An arcade joystick needs a stop that limits how far it tilts, before its switches are crushed. The datum is the shaft's axis, with depth below its pivot.

A round acetal neck, 14 mm in diameter, swings with the shaft. The tilt must end at 9° forward, back, left and right, and the stick must reach further into the diagonals so that two switches close together.

The stop lies against the undersides of four microswitches, at 37.3 mm depth, and also holds them up. Eight 2.9 mm screws pass through it and the switches into the stick's base. Their places are (-14.8, 19.3) and (7.4, 29.6), and the same pair turned by 90°, 180° and 270°. The switches reach 32.5 mm out on each of the four sides. Keep within 50 mm of the axis, where the neighbouring buttons begin.

A hard pull on the stick brings 200 N against it. It is struck thousands of times a day. 400 a year.

Everything asked for can be cut straight through a sheet, so the gate is a flat 3 mm acetal plate, laser cut with no tooling. Acetal takes the knocks quietly and slides on the neck.

The opening sets the tilt. At the plate's underside, 40.3 mm down, 9° moves the axis 40.3 x tan 9° = 6.4 mm. The tilted neck adds 7.1 mm, so the flats stand 13.5 mm from the axis and the opening is 27 mm square. A square lets the neck move fully in both directions at once, which gives about 12.7° on the diagonals. Its corners have a 6 mm radius, smaller than the neck's 7, so the neck meets two flats there and does not wedge in the corner.

The outside is 70 mm square, enough to cover the switches, and with its 6 mm corners it stays within 47 mm of the axis. The eight holes are 3.4 mm, clear of the screws. They share the 200 N at about 25 N each.

The part in OpenSCAD (millimetres):

```openscad
// Gate. The origin is on the shaft's axis at the plate's underside, 40.3 mm below the pivot; z points up.

$fn = 96;

ACTUATOR_D = 20;
NECK_D = 14;
SWITCH_HOLES = [[-11.1, 2.8], [11.1, 13.1]]; // V3 microswitch
LEVER_PIN = [-11, -1];
LEVER_ANGLE = 18;
LEVER_T = 0.4;
LEVER_OUT = 15.5; // at full throw a lever lies here, flat along its switch, on the diagonals too
LEVER_ARM = (LEVER_OUT * cos(LEVER_ANGLE) - (ACTUATOR_D + LEVER_T) / 2) / sin(LEVER_ANGLE);
GATE = 70;
GATE_T = 3;
GATE_OPENING = 27;
GATE_HOLE = 3.4;
SWITCH_POSTS = [for (h = SWITCH_HOLES) [h.x - LEVER_ARM - LEVER_PIN.x, h.y + LEVER_OUT - LEVER_PIN.y]];
POSTS = [for (p = SWITCH_POSTS) each [[p.x, p.y], [-p.y, p.x], [-p.x, -p.y], [p.y, -p.x]]];

module rounded_square(size, r) {
    offset(r = r)
        square(size - 2 * r, center = true);
}

module opening() {
    rounded_square(GATE_OPENING, NECK_D / 2 - 1);
}

module posts() {
    for (p = POSTS)
        translate(p)
            circle(d = GATE_HOLE);
}

module gate() {
    linear_extrude(GATE_T)
        difference() {
            rounded_square(GATE, 6);
            opening();
            posts();
        }
}

gate();
```
